- Guides the sliding sleeve of a spindle's rear bearings and aligns the two halves of its aluminium body.
- Datum: the body's seam. Angles run anticlockwise from 3 o'clock, seen from the rear.
- Front half: 134 mm bore; a cooling sleeve, 117 mm inside, ends 16.5 mm ahead, and the motor's winding, 104 mm across, 21 mm ahead. Rear half: 138 mm recess, 3.2 mm deep, then a 134 mm bore to be centred and sealed.
- Sliding sleeve: steel, about 75.98 mm (ground to suit the shield's bore), from 16 mm ahead to 19 mm behind, where its 98 mm flange starts.
- Eight springs, 8 × 22 mm fitted, at 44.5 mm radius from 22.5°, push the flange back with 870 N. A 4 mm pin at 90°, same radius, stops rotation.
- Encoder head: 17 mm behind, two M3 screws 43 mm out, 12 mm apart, at 315°. M5 earth screw: 56 mm out at 45°. Motor leads pass at 225°.
- Side load 0.2 kN. Water at 25 °C cools the body. Removable at overhaul.
- 300 a year.

The sleeve must slide with 0.02 mm of play, so the shield is steel like the sleeve. An aluminium bore would grow 76 × 11e-6 × 10 = 0.008 mm more than the sleeve for every 10 K. It is turned from 42CrMo4, nitrided for a hard track, and ground to 76 mm.

The front seat is 134.05 mm, shrunk into 134. That grip would vanish if the body warmed by 0.05 / (134 × 11e-6) = 34 K, which the cooling water should prevent. At about 4 N/mm², the grip also closes the bore by 2 × 4 × 76 × 134² / (206,000 × (134² − 76²)) = 0.004 mm, a fifth of the play. So the sleeve must be ground to suit the bore of the fitted shield, not to 75.98 mm beforehand. A 137.5 mm collar lands on the seam and carries the springs' 870 N. Behind it, a 133.95 mm pilot centres the rear half and holds an O-ring.

Eight pockets, 8.5 mm wide and 20 mm deep, leave 2 mm of each spring standing out to reach the flange. Of five 20 mm holes, one passes the leads and the others take a puller, whose toes must fit the 5 mm between shield and winding. They leave 2.5 mm of wall under the O-ring groove. Threads for the encoder and earth, and the pin's hole, sit between them.

Square edges on the lead hole could chafe through the motor leads' insulation, so both its mouths are rounded by 1 mm before the shield is nitrided.

CAD program (build123d, mm):

```python
"""Bearing shield.

z runs rearward from the shield's front face, y upward; the body's seam is at z = 16.
Names that end in _AT count from the front of the body instead.
"""

from math import cos, radians, sin
from build123d import *

JOINT_AT = 190  # the body parts at a flush seam, so that it can be bored and filled
BOX_AT = 320
REAR_WIDTH = 15  # of each rear bearing, 7008
SHIELD_AT, SHIELD_RIM, SHIELD_COLLAR, SHIELD_SEAL = 174, 137.5, 3, 25
SLIDER_D = 76
SLIDER_LIP = 3
FLOAT = 2
SHIELD_L = SLIDER_LIP + 2 * REAR_WIDTH
SPRINGS = 8
SPRING_R = 44.5
SPRING_D = 8
SPRING_L = 22
PIN_D = 4
JACKET_D = 134
ENCODER_TURN = 315
MOUNT_R = 43
MOUNT_Y = 6
LEAD_TURN = 225
LEAD_R = 52
LEAD_HOLE = 20
LEAD_EDGE = 1  # radius of the lead hole's mouths, to spare the insulation

class Holes:
    def __init__(self, along, places, d, depth, counterbore=None, tap=0, pitch=0, tap_depth=0, ream=False):
        self.along, self.places, self.d, self.depth, self.counterbore = along, places, d, depth, counterbore
        self.tap, self.pitch, self.tap_depth, self.ream = tap, pitch, tap_depth, ream

COARSE = {2: 0.4, 3: 0.5, 4: 0.7, 5: 0.8, 6: 1, 8: 1.25}
FORE = (0, 0, -1)


def tapped(along, places, size, length, depth=None, counterbore=None):
    d, pitch = size if isinstance(size, tuple) else (size, COARSE[size])
    return Holes(along, places, round(d - pitch + 0.01, 1), depth or length + 3 * pitch, counterbore, d, pitch, length)


def polar(r, angle, z=0):
    return r * cos(radians(angle)), r * sin(radians(angle)), z


def circle(r, count, z, start=0):
    return [polar(r, start + 360 * k / count, z) for k in range(count)]


def groove(d, floor, z, width):
    return [(d, z), (floor, z), (floor, z + width), (d, z + width)]


def turned(outside, inside, mode=Mode.ADD):
    """Revolves two rows of corners, each (diameter, z) or (diameter, z, chamfer), front to rear; a negative chamfer is a radius."""
    corners = outside + inside[::-1]
    with BuildSketch(Plane.XZ) as section:
        Polygon(*[(d / 2, z) for d, z, *_ in corners], align=None)
        for d, z, *size in corners:
            if size:
                blunt = chamfer if size[0] > 0 else fillet
                blunt(section.vertices().sort_by_distance((d / 2, z))[0], abs(size[0]))
    revolve(section.sketch, Axis.Z, mode=mode)


def drill(features):
    for holes in features:
        with Locations(*[Plane(place, z_dir=-Vector(holes.along)) for place in holes.places]):
            Cylinder(holes.d / 2, holes.depth, align=BELOW, mode=Mode.SUBTRACT)
            for d, depth in filter(None, [holes.tap and (holes.tap, holes.tap_depth), holes.counterbore]):
                Cylinder(d / 2, depth, align=BELOW, mode=Mode.SUBTRACT)


BELOW = (Align.CENTER, Align.CENTER, Align.MAX)
EARTHS = [(-48, 2, BOX_AT), (10, 13, BOX_AT), polar(56, 45, SHIELD_AT + SHIELD_L)]  # earth screws; only the last is on this shield


def mounts(angle, z):
    return [tuple(Vector(MOUNT_R, y, z).rotate(Axis.Z, angle)) for y in (-MOUNT_Y, MOUNT_Y)]


SHIELD_HOLES = [Holes(FORE, [(0, SPRING_R, SHIELD_L)], PIN_D, 10), tapped(FORE, [(*EARTHS[2][:2], SHIELD_L)], 5, 11.5),
                tapped(FORE, mounts(ENCODER_TURN, SHIELD_L), 3, 8),
                Holes(FORE, [polar(LEAD_R, LEAD_TURN + a, SHIELD_L) for a in (-90, -45, 0, 45, 135)], LEAD_HOLE, SHIELD_L + 1)]  # leads, puller
SPRING_POCKETS = Holes(FORE, circle(SPRING_R, SPRINGS, SHIELD_L, 180 / SPRINGS), SPRING_D + 0.5, SPRING_L - FLOAT)
SHIELD_SEAT = JOINT_AT - SHIELD_AT

seat, pilot, back = JACKET_D + 0.05, JACKET_D - 0.05, SHIELD_SEAT + SHIELD_COLLAR
with BuildPart() as shield:
    turned([(seat, 0, 1), (seat, SHIELD_SEAT), (SHIELD_RIM, SHIELD_SEAT), (SHIELD_RIM, back), (pilot, back),
            *groove(pilot, JACKET_D - 5, SHIELD_SEAL - 2, 4), (pilot, SHIELD_L, 1)], [(SLIDER_D, 0, 0.5), (SLIDER_D, SHIELD_L, 0.8)])
    drill([*SHIELD_HOLES, SPRING_POCKETS])
    mouths = [polar(LEAD_R + LEAD_HOLE / 2, LEAD_TURN, z) for z in (0, SHIELD_L)]
    fillet([shield.edges().sort_by_distance(place)[0] for place in mouths], LEAD_EDGE)

result = shield.part
```
